Two ball bearings carry a hanging swivel on a therapy arm. A nut at the spindle's end clamps their inner rings, and something solid must stand between the rings so that the nut can be pulled tight without loading the balls.

- Bearings 6804: bore 20 mm, inner ring 23.8 mm outside, 7 mm wide, 42 mm over the pair.
- Spindle journal: 19.98 mm.
- A spacer for the outer rings surrounds the space, with a bore of 28 mm. It turns relative to this part.
- Nut: M12 × 1, tightened to 15 N m, which is about 6 kN.
- No grease can be renewed in service, and no rust may get into the bearings.
- Quantity: 200 a year.

Length is what counts: 42 − 2 × 7 = 28 mm, with both ends square, or the nut would tilt the rings. I turn the sleeve from 303 stainless tube, so there is little to bore out and nothing to rust beside the bearings.

The bore of 20.1 mm slides over the journal yet stays centred. The outside is 23.5 mm, just under the inner ring's 23.8 mm. That uses nearly the whole face of the ring and touches neither the shield nor the outer spacer, which is 2.25 mm away.

The section is 116 mm², so 6 kN presses it with about 52 MPa. Aluminium would bear that too, but it would shorten almost three times as much under the nut.

The part in FreeCAD (millimetres):

```python
"""Swivel sleeve."""

import FreeCAD as App
import Part
from FreeCAD import Vector

BEARINGS = {6004: (20, 27, 42, 12), 6804: (20, 23.8, 32, 7), 6201: (12, 18.4, 32, 10), 6900: (10, 13.8, 22, 6), 608: (8, 12.5, 22, 7), 698: (8, 11.5, 19, 6)}
BEARING_SPAN = 42


def ring(outer, bore, length):
    return Part.makeCylinder(outer / 2, length).cut(Part.makeCylinder(bore / 2, length))


number = 6804
span = BEARING_SPAN

bore, _, _, width = BEARINGS[number]

result = ring(bore + 3.5, bore + 0.1, span - 2 * width)
Part.show(result)
```
